The upper cover of a 58 g folding quadcopter closes the body and carries the upper pivots of the front arms. Datum: centreline, x forward, z up from the ground, in mm.

- Body rim: z 27.7, dipping to 26.7 at x 25 to 27 and rising to 29.7 at the nose tip, x 40.5. Half-width 12.5 from x -32.4 to 3.4, drawn in to 10.5 from x 8.5 to 23, then 17.6 at x 24.5, narrowing to 9.1 at x 39.
- Front arm roots: outboard of the drawn-in rim, tops at z 27.6. The cover reaches out over them, to a half-width of 20.5 from x 9 to 20.
- Arm journals: 5.0 diameter, z 27.6 to 29.1, at (16, ±16.2). Two leads leave each and turn inboard. Landings push each sideways with 42 N.
- Folded arms run aft from there; from x 6.4 their tops climb to z 29.7.
- Frame posts, bored 1.5, end at z 26.5 in 3.35 recesses, at (-28.6, ±6.8) and (15.3, ±7.0).
- Spring feet to hold down: z 27.7, x 9.9 and 22.1, y ±10.
- Power switch: top at (-9, 0, 28.7), travel 0.15.
- Foam pad, 6 square: top at (4.4, -1, 33.1).
- 200,000 a year.

One ABS moulding can combine cover, bearings and button, and the volume pays for its mould. The wall is 1.0 mm, but 1.8 mm from x -5 to 19, where a landing levers the arms up against it.

The journal sockets are bored 5.2 mm and bear over 1.1 mm: 42 / (5 x 1.1) = 7.6 MPa. A 2.4 mm gap in each socket's inboard wall lets the leads out, and raises that to about 11 MPa. Ribs beside the sockets end at the rim and hold the spring feet down.

Four 3.2 mm posts drop into the frame's recesses and are cored for thread-forming screws from below. A rib ties the front pair together, since they take the journals' side load. The skirt rises over the folded arms' ramps.

The power button is a tongue 4 mm wide, freed by a 1 mm slit. Its plunger ends 0.3 mm above the switch, so it rests unloaded. A flat land at z 33.1 takes the foam. The skirt has 3° of draft.

CAD program (FreeCAD, mm):

```python
"""Top shell."""

import math
import FreeCAD as App
import Part
from FreeCAD import Vector

SIDES = (1, -1)  # left, right
DRAFT = 0.6  # degrees, on ribs, posts and deep walls
WALL = 1.0
PILOT = 1.1
POST_D = 3.2
FRONT_PIVOT = (16.0, 16.2, 24.0)
FOLD_PLAY, BEARING_PLAY = 0.1, 0.2
JOURNAL_D = 5.0
ARM_HALF = 4.2
NECK_TOP = 3.6
ROOF = 5.7
FRONT_RAMP = 9.6
RAMP_RUN = 2.2
TOP_SEAM = FRONT_PIVOT[2] + NECK_TOP + FOLD_PLAY
TAIL_X = -32.6
HULL_HALF = 12.5
SPRING_T = 0.9
SPRING_PAD = 0.6
SPRING_FOOT = 6.1
SPRING_GAP = 0.05  # root to spring
SPRING_WALL = ARM_HALF + SPRING_GAP + SPRING_T + SPRING_PAD  # fold axis to the wall that the spring bears on
WAIST = FRONT_PIVOT[1] - SPRING_WALL + 0.05
NOSE_CORNERS = [(20, 20.5, 12), (39, 9.1, 3), (40.5, 0, 20)]
SHELL_PLAN = [(TAIL_X + 0.2, HULL_HALF, 3), (3.4, HULL_HALF, 1.5), (9, 20.5, 2), *NOSE_CORNERS]
SHELL_ROWS = [  # x, crown, slope of the shoulders
    (-34, 30.9, 0.42), (-21.5, 33.4, 0.44), (-9, 34.8, 0.44), (3.5, 35.4, 0.38), (16, 35.4, 0.34), (28.5, 33.9, 0.37), (41, 31.0, 0.44),
]
CROWN_HALF, CROWN_DROP, SHELL_DRAFT, SHELL_EDGE_R = 6.5, 0.4, 3, 0.4
SKIRT_NOTCH = (12.2, 13.9, 20.0, 0.45)  # x from and to, y of its floor, height
BAND_X, BAND_WALL = (-5, 19), 1.8  # the shell is thicker where a knock on a leg levers the front arm up against it
SEAM_LINE = [(24.7, TOP_SEAM), (24.8, 26.7), (27.2, 26.7), (28.2, 27.7), (35, 28.2), (42, 30.1)]
SHELL_POSTS, SHELL_JOINT_Z = [(x, s * y) for x, y in ((-28.6, 6.8), (15.3, 7.0)) for s in SIDES], 26.5
BUTTON_X, BUTTON_R, BUTTON_ROOT, SLIT = -9.0, 2.0, -17.0, 1.0  # 3.5 N with its switch
BOARD_T = 0.8
FLIGHT_Z = 26.3
FLIGHT_TOP = FLIGHT_Z + BOARD_T
BAROMETER, FOAM_PAD, PAD_R = (4.4, -1.0), (6, 6, 6), 1.0  # the pad sticks to the shell; its bare, open-celled face lies on the sensor


def cos(angle):
    return math.cos(math.radians(angle))


def tan(angle):
    return math.tan(math.radians(angle))


def outline(corners, inset=0.0, z=0.0):
    """A level wire through corners (x, y, radius), its edges moved inward by inset."""
    n = len(corners)
    points, radii = [Vector(c[0], c[1], z) for c in corners], [c[2] if len(c) > 2 else 0 for c in corners]
    hand = math.copysign(1, sum(points[k - 1].cross(points[k]).z for k in range(n)))
    ways = [(points[(k + 1) % n] - points[k]).normalize() for k in range(n)]
    arcs = []
    for k in range(n):
        a, b, turn = ways[k - 1], ways[k], ways[k - 1].cross(ways[k]).z * hand
        corner = points[k] + (b - a) * (inset / turn)
        radius = radii[k] and max(radii[k] - math.copysign(1, turn) * inset, 0.15)
        half = math.degrees(a.getAngle(b)) / 2
        middle = corner + (b - a).normalize() * (radius * (1 / cos(half) - 1))
        arcs.append((corner - a * (radius * tan(half)), middle, corner + b * (radius * tan(half)), radius))
    edges = []
    for k, (start, middle, end, radius) in enumerate(arcs):
        if radius:
            edges.append(Part.Arc(start, middle, end).toShape())
        edges.append(Part.LineSegment(end, arcs[(k + 1) % n][0]).toShape())
    return Part.Wire(edges)


def whole(half):
    """The corners of a left half and their mirror images."""
    return [*half, *[(c[0], -c[1], *c[2:]) for c in half[::-1] if c[1]]]


def pair(spot):
    return [(spot[0], s * spot[1]) for s in SIDES]


def rectangle(x0, x1, y0, y1, radius=0):
    return [(x0, y0, radius), (x1, y0, radius), (x1, y1, radius), (x0, y1, radius)]


def drafted(corners, levels):
    """One outline lofted through levels (height, inset)."""
    return Part.makeLoft([outline(corners, inset, z) for z, inset in levels], True, True)


def rib(corners, root, tip, draft=DRAFT):
    """A rib or pocket that has its size at the tip and grows toward the root."""
    return drafted(corners, [(root, -abs(tip - root) * tan(draft)), (tip, 0)])


def block(corners, z0, z1):
    return Part.Face(outline(corners, z=z0)).extrude(Vector(0, 0, z1 - z0))


def across(corners, y0, y1):
    """A side view (x, z) extruded from y0 to y1."""
    face = Part.Face(outline(corners))
    face.Placement = App.Placement(Vector(0, y0, 0), App.Rotation(Vector(1, 0, 0), 90))
    return face.extrude(Vector(0, y1 - y0, 0))


def along(corners, x0, x1):
    """An end view (y, z) extruded from x0 to x1."""
    face = Part.Face(outline(corners))
    face.Placement = App.Placement(Vector(x0, 0, 0), App.Rotation(Vector(1, 1, 1), 120))
    return face.extrude(Vector(x1 - x0, 0, 0))


def post(spots, d, root, tip, draft=DRAFT):
    """Round posts or cored holes, d across at the tip."""
    height, wide = abs(tip - root), d / 2 + abs(tip - root) * tan(draft)
    shapes = []
    for x, y in spots:
        base = Vector(x, y, min(root, tip))
        if draft:
            low, high = (wide, d / 2) if tip > root else (d / 2, wide)
            shape = Part.makeCone(low, high, height, base)
        else:
            shape = Part.makeCylinder(d / 2, height, base)
        shape.rotate(base, Vector(0, 0, 1), 13)
        shapes.append(shape)
    return shapes


def pilot(spots, mouth, floor):
    """Cored pilot holes for the 1.4 mm screws."""
    holes = post(spots, PILOT - abs(floor - mouth) * tan(DRAFT), mouth, floor)
    return holes + post(spots, PILOT - 0.1, mouth, mouth + math.copysign(0.25, floor - mouth), 45)


def shell_skin(inset=0.0):
    """A crowned strip between two sloping shoulders, arched from tail to nose, inside a drafted skirt."""
    sections = []
    for x, crown, slope in SHELL_ROWS:
        def spot(y, drop):
            return Vector(x, y, crown - drop - 1.08 * inset)

        right, left = spot(-CROWN_HALF, CROWN_DROP), spot(CROWN_HALF, CROWN_DROP)
        right_mid, left_mid = [spot(s * (CROWN_HALF + 8), CROWN_DROP + 8 * slope - 0.15) for s in (-1, 1)]
        right_rim, left_rim = [spot(s * (CROWN_HALF + 16), CROWN_DROP + 16 * slope) for s in (-1, 1)]
        right_foot, left_foot = Vector(x, right_rim.y, 18), Vector(x, left_rim.y, 18)
        sections.append(Part.Wire([
            Part.Arc(right, spot(0, 0), left).toShape(),
            Part.Arc(left, left_mid, left_rim).toShape(),
            Part.LineSegment(left_rim, left_foot).toShape(),
            Part.LineSegment(left_foot, right_foot).toShape(),
            Part.LineSegment(right_foot, right_rim).toShape(),
            Part.Arc(right_rim, right_mid, right).toShape(),
        ]))
    skirt = drafted(whole(SHELL_PLAN), [(TOP_SEAM - 2, inset - 2 * tan(SHELL_DRAFT)), (TOP_SEAM + 9, inset + 9 * tan(SHELL_DRAFT))])
    skin = Part.makeLoft(sections, True, False, False, 8).common(skirt)
    if not inset:
        # the rim of the top, without the two creases beside the crown
        rim = [e for e in skin.Edges if e.BoundBox.ZMin > TOP_SEAM - 1 and abs(abs(e.CenterOfMass.y) - CROWN_HALF) > 0.01]
        skin = skin.makeFillet(SHELL_EDGE_R, rim)
    return skin


def seam_side(z):
    """Side view of all that lies between the top seam and the height z."""
    return [(-60, z), (-60, TOP_SEAM), *SEAM_LINE, (60, SEAM_LINE[-1][1]), (60, z)]


def ramp_relief(side):
    """Where the shell's skirt rises over the ramp of a folded front arm."""
    foot, rise = FRONT_PIVOT[0] - FRONT_RAMP + 0.6, ROOF - NECK_TOP + 0.1
    corners = [(foot, TOP_SEAM), (foot - RAMP_RUN, TOP_SEAM + rise), (0, TOP_SEAM + rise), (0, TOP_SEAM - 1), (foot, TOP_SEAM - 1)]
    outboard = [(side * y, z) for y, z in ((HULL_HALF + 0.05, TOP_SEAM - 1), (HULL_HALF + 0.2, 31), (25, 31), (25, TOP_SEAM - 1))]
    return along(outboard, 0, foot).common(across(corners, -30, 30))


def skirt_notch(side):
    x0, x1, y, height = SKIRT_NOTCH
    return block(rectangle(x0, x1, side * y, side * (y + 2)), TOP_SEAM - 1, TOP_SEAM + height)


SWITCH_H = 1.6
SWITCH_GAP = 0.3
SWITCH_TOP = FLIGHT_TOP + SWITCH_H

sockets = pair(FRONT_PIVOT)
band = rib(rectangle(*BAND_X, -25, 25), 37, TOP_SEAM - 3).cut(shell_skin(BAND_WALL))
bosses = post(sockets, JOURNAL_D + 2.3, 33, TOP_SEAM - 1)
openings = post(sockets, JOURNAL_D + BEARING_PLAY, TOP_SEAM - 1, 33, draft=0)
for s in SIDES:  # the motor leads leave the socket inboard
    openings.append(block(rectangle(FRONT_PIVOT[0] - 1.2, FRONT_PIVOT[0] + 1.2, s * (FRONT_PIVOT[1] - 4.2), s * FRONT_PIVOT[1]), TOP_SEAM - 1, 33))
    for x in (FRONT_PIVOT[0] - SPRING_FOOT, FRONT_PIVOT[0] + SPRING_FOOT):  # ribs hold the detent spring down
        bosses.append(rib(rectangle(x - 0.45, x + 0.45, s * (WAIST - 1), s * (WAIST + 2.5)), 35, TOP_SEAM - 1))
room = shell_skin(WALL).cut(band.fuse(bosses).cut(openings))

posts = post(SHELL_POSTS, POST_D, 36, SHELL_JOINT_Z)
x, y = SHELL_POSTS[2]
posts.append(rib(rectangle(x - 0.45, x + 0.45, -y, y), 36, 31.8))  # braces the long posts, which carry the front journals' side load
x, y, half = *BAROMETER, FOAM_PAD[0] / 2 + 0.2
posts.append(block(rectangle(x - half, x + half, y - half, y + half, PAD_R), FLIGHT_TOP + FOAM_PAD[2], 36))  # a flat land for the foam
posts += post([(BUTTON_X, 0)], 1.6, 36, SWITCH_TOP + SWITCH_GAP)
posts = posts[0].multiFuse(posts[1:]).common(shell_skin(WALL / 2))

blocks = []
for grow in (SLIT, 0):
    tip, half, r = BUTTON_X + BUTTON_R + grow, BUTTON_R + grow, 1.6 + grow
    blocks.append(block([(BUTTON_ROOT, -half, 0), (tip, -half, r), (tip, half, r), (BUTTON_ROOT, half, 0)], 31.5, 37.5))
slit = blocks[0].cut(blocks[1])  # frees the power button's tongue

button = Part.makeCone(1.6, 1.55, 0.9, Vector(BUTTON_X, 0, 34.2))
button = button.makeFillet(0.25, [e for e in button.Edges if e.CenterOfMass.z > 35])
button.rotate(Vector(BUTTON_X, 0, 0), Vector(0, 0, 1), 13)

shell = shell_skin().cut(room)
shell = shell.cut(across(seam_side(10), -30, 30))
shell = shell.cut([cut(s) for cut in (ramp_relief, skirt_notch) for s in SIDES])
shell = shell.fuse(posts)
for spots, floor in ((SHELL_POSTS[:2], 30.3), (SHELL_POSTS[2:], 33.6)):  # cored up to the wall
    shell = shell.cut(pilot(spots, SHELL_JOINT_Z, floor))
shell = shell.cut(slit)
shell = shell.fuse(button)

result = shell
Part.show(result)
```
